Off the press, a closed injection mould of about 500 kg stands on end on a workshop floor, on four feet. Each foot is fixed to the end face of a steel spacer 58 mm wide and 100 mm high, centred across its width and 43 mm above its lower edge, where the spacer has an M10 thread 19 mm deep. On one of this half's two spacers the mould's datum chamfer takes 10 mm off one side of that face, over its full height. If the mould rocks, two feet carry everything, 2.5 kN each, and a lifting strap on the same end of the mould needs 30 mm of clear height. We fit 20 a year on this half.

This is a plain compression piece, so I cut it from 35 mm C45 bar, face it, drill it and chamfer the free end by 1 mm. The bar size needs no turning on the outside and leaves over 11 mm of spacer to either side, but only 1.5 mm beside the datum chamfer. The foot still bears on its whole face there.

At 50 mm long it keeps the strap 20 mm clear of the floor. One M10 screw down the middle holds it. The head sits in a counterbore 15 mm deep, so it stays 5 mm above the floor and the steel rim carries the weight. That rim, 33 mm outside and 17.5 inside, has 615 mm², so 2.5 kN gives 4 MPa. Below the head 35 mm of foot remain, and a 50 mm screw then reaches 15 mm into the spacer.

The part in CadQuery (millimetres):

```python
"""Foot, drawn upside down: z = 0 lies against the spacer, and the end at z = 50 stands on the floor."""

import cadquery as cq

CLEAR = {5: 5.5, 6: 6.6, 8: 9, 10: 11, 12: 13.5}
CBORE = {6: 11, 8: 14, 10: 17.5, 12: 20}
FOOT_D = 35
FOOT_L = 50
FOOT_SINK = 15

foot = (
    cq.Workplane("XY")
    .circle(FOOT_D / 2)
    .extrude(FOOT_L)
    .faces(">Z")
    .chamfer(1)
    .faces(">Z")
    .workplane()
    .cboreHole(CLEAR[10], CBORE[10], FOOT_SINK)
)

result = foot
```
